Side plate of a robot's forearm, 150 a year, for indoor use. x runs from the elbow axis to the wrist axis (254, 0), y to the underside, z outward from the inner face.
- Elbow: slides on a 14.98 mm shaft. Wrist: 10 x 19 x 5 bearing at z 0 to 5.
- The upper arm's plate starts at z 6.85. From it a stop pin with a 12 mm sleeve reaches in to z 2.45; it travels on 27 mm radius about the elbow, from -40° to 90°.
- Spacers inside, M4: x 128 and 211, y ±7.
- M3 threads on y 0: x 45, 92, 108, 228. Socket, M12 x 1: x 191.
- Covers lie on tangents to circles of 36 and 26.8 about the axes. M3 in the edge: top at 4, 125, 239; underside at 96, 153, 228; one at the nose, two behind the elbow.
- Loads: 519 N on the pin at a stall; about 210 N of chain pull between the axes.

The room outside decides the thickness: 6.35 mm plate leaves 0.5 mm to the upper arm. 6061-T6 is routed to the outline, drilled and anodised.

The stop pin needs an arc slot in the outer face, 12.6 mm wide for the 12 mm sleeve and 4.5 mm deep. That gives 0.6 mm under the pin's tip and leaves a floor of 1.85 mm. Toward the plate's edge 2.7 mm of wall remains.

At the wrist the bearing goes in from inside, against a 1.35 mm lip, and is bonded with 0.03 mm of play, since a routed bore isn't held closely enough for a press. The elbow's bore goes straight through, with a chamfer to lead the shaft in when the plate closes the forearm. It has only 0.02 mm of play on the shaft, so it is reamed to 15 H7, and plugged while the plate is anodised.

The spacer screws are countersunk to keep the outer face flat. One window, 38 x 34 mm, lightens the plate; 12 mm remains at each edge, and the chain presses that with only 210 / (2 x 12 x 6.35) = 1.4 MPa.

The model, in CadQuery:

```python
"""Right forearm plate."""

import math
import cadquery as cq

LINK = 254  # upper arm and forearm alike: 40 chain pitches
FOLD_RANGE = 130
BOND = 0.03
LEAD_IN = 0.4
PITCH = {2.5: 0.45, 3: 0.5, 4: 0.7, 5: 0.8, 12: 1}
CLEAR = {2.5: 2.9, 3: 3.4, 4: 4.5, 5: 5.5, 8: 9}
RUN_OUT = 3  # pitches of core hole under a blind thread
EDGE_THREAD = 7
SUNK_HEAD = 2.24  # ISO 10642 head, in screw diameters
BEARING_6800 = (10, 19, 5)
PLATE_T = 6.35
FORE_R = (36, 26.8)
TOP_SCREWS = (4, 125, 239)
UNDER_SCREWS = (96, 153, 228)
ELBOW_SCREWS = (12, 95)
GUIDE_SCREWS = (45, 108)
FORE_WINDOWS = [(142, 180, 34)]
WINDOW_R = 8
FORE_SPACERS = (128, 211)
FORE_SPACER_SCREW = 7
FORE_PANEL_SCREWS = (92, 228)
PORT_X = 191
PORT_THREAD = 12
STOP_PLAY = 0.3
STOP_SLOT_DEPTH = 4.5
ELBOW_STOP_R = 27
ELBOW_STOP_ANGLE = 90
SLEEVE_D = 12
SHAFT_D = 15


def polar(r, degrees):
    return (r * math.cos(math.radians(degrees)), r * math.sin(math.radians(degrees)))


def tapped(plate, place, d, depth):
    """A blind thread, with its core hole."""
    return plate.copyWorkplane(cq.Workplane(place)).cboreHole(d - PITCH[d], d, depth, depth + RUN_OUT * PITCH[d])


def seat(plate, x, d, depth):
    """A bore with its lead-in."""
    rim = cq.selectors.BoxSelector((x - 1, -1, -0.1), (x + 1, 1, 0.1))
    return (
        plate.copyWorkplane(cq.Workplane("XY"))
        .moveTo(x, 0)
        .circle(d / 2)
        .cutBlind(depth)
        .edges(rim)
        .chamfer(LEAD_IN)
    )


def taper(radii):
    """Degrees by which a link's edges close in toward its far end."""
    return math.degrees(math.asin((radii[0] - radii[1]) / LINK))


def link_outline(radii):
    near, far = (polar(r, 90 - taper(radii)) for r in radii)
    return (
        cq.Workplane("XY")
        .moveTo(*near)
        .lineTo(LINK + far[0], far[1])
        .threePointArc((LINK + radii[1], 0), (LINK + far[0], -far[1]))
        .lineTo(near[0], -near[1])
        .threePointArc((-radii[0], 0), near)
        .close()
    )


def on_edge(radii, side, along, z):
    """A place on a link's inner (1) or outer (-1) edge: z points out of it."""
    normal = cq.Vector(*polar(1, side * (90 - taper(radii))), 0)
    way = cq.Vector(*polar(1, -side * taper(radii)), 0)
    return cq.Plane(normal * radii[0] + way * along + cq.Vector(0, 0, z), way, normal)


def on_end(x, r, degrees, z):
    """A place on a round end."""
    normal = cq.Vector(*polar(1, degrees), 0)
    return cq.Plane(cq.Vector(x, 0, z) + normal * r, cq.Vector(0, 0, 1), normal)


def arc_slot(r, start, sweep, width, z):
    end, middle = start + sweep, start + sweep / 2
    inner, outer = r - width / 2, r + width / 2
    start_tip = cq.Vector(*polar(r, start)) + cq.Vector(*polar(width / 2, start - 90))
    end_tip = cq.Vector(*polar(r, end)) + cq.Vector(*polar(width / 2, end + 90))
    return (
        cq.Workplane("XY", origin=(0, 0, z))
        .moveTo(*polar(outer, start))
        .threePointArc(polar(outer, middle), polar(outer, end))
        .threePointArc((end_tip.x, end_tip.y), polar(inner, end))
        .threePointArc(polar(inner, middle), polar(inner, start))
        .threePointArc((start_tip.x, start_tip.y), polar(outer, start))
        .close()
    )


FORE_PANEL_HOLES = [(x, 0) for x in FORE_PANEL_SCREWS]
ELBOW_SLOT_ARC = (ELBOW_STOP_R, ELBOW_STOP_ANGLE - FOLD_RANGE, FOLD_RANGE, SLEEVE_D + 2 * STOP_PLAY)


def window(start, end, width):
    return (
        cq.Workplane("XY")
        .center((start + end) / 2, 0)
        .rect(end - start, width)
        .extrude(PLATE_T)
        .edges("|Z")
        .fillet(WINDOW_R)
    )


FORE_SPACER_HOLES = [(x, side * FORE_SPACER_SCREW) for x in FORE_SPACERS for side in (1, -1)]
GUIDE_HOLES = [(x, 0) for x in GUIDE_SCREWS]
ELBOW_START = taper(FORE_R) - 90  # where the forearm's top edge leaves the elbow's round


def fore_edge_holes(z):
    """Top, underside, nose, and the back of the elbow."""
    return [*[on_edge(FORE_R, side, along, z) for side, row in ((-1, TOP_SCREWS), (1, UNDER_SCREWS)) for along in row],
            on_end(LINK, FORE_R[1], 0, z), *[on_end(0, FORE_R[0], ELBOW_START - a, z) for a in ELBOW_SCREWS]]


# The outline with its windows, and the holes for spacers, panels and covers. z = 0 is the inner face.
plate = link_outline(FORE_R).extrude(PLATE_T)
for size in FORE_WINDOWS:
    plate = plate.cut(window(*size))
plate = (
    plate.copyWorkplane(cq.Workplane("XY", origin=(0, 0, PLATE_T)))
    .pushPoints(FORE_SPACER_HOLES)
    .cskHole(CLEAR[4], SUNK_HEAD * 4, 90)
    .pushPoints(FORE_PANEL_HOLES + GUIDE_HOLES)
    .hole(3)
    .pushPoints([(LINK, 0)])
    .hole(BEARING_6800[1] - 3)
    .pushPoints([(PORT_X, 0)])
    .hole(PORT_THREAD)
)
for place in fore_edge_holes(PLATE_T / 2):
    plate = tapped(plate, place, 3, EDGE_THREAD)

plate = seat(plate, 0, SHAFT_D, PLATE_T)
plate = seat(plate, LINK, BEARING_6800[1] + BOND, BEARING_6800[2])
plate = plate.cut(arc_slot(*ELBOW_SLOT_ARC, PLATE_T).extrude(-STOP_SLOT_DEPTH))

result = plate
```
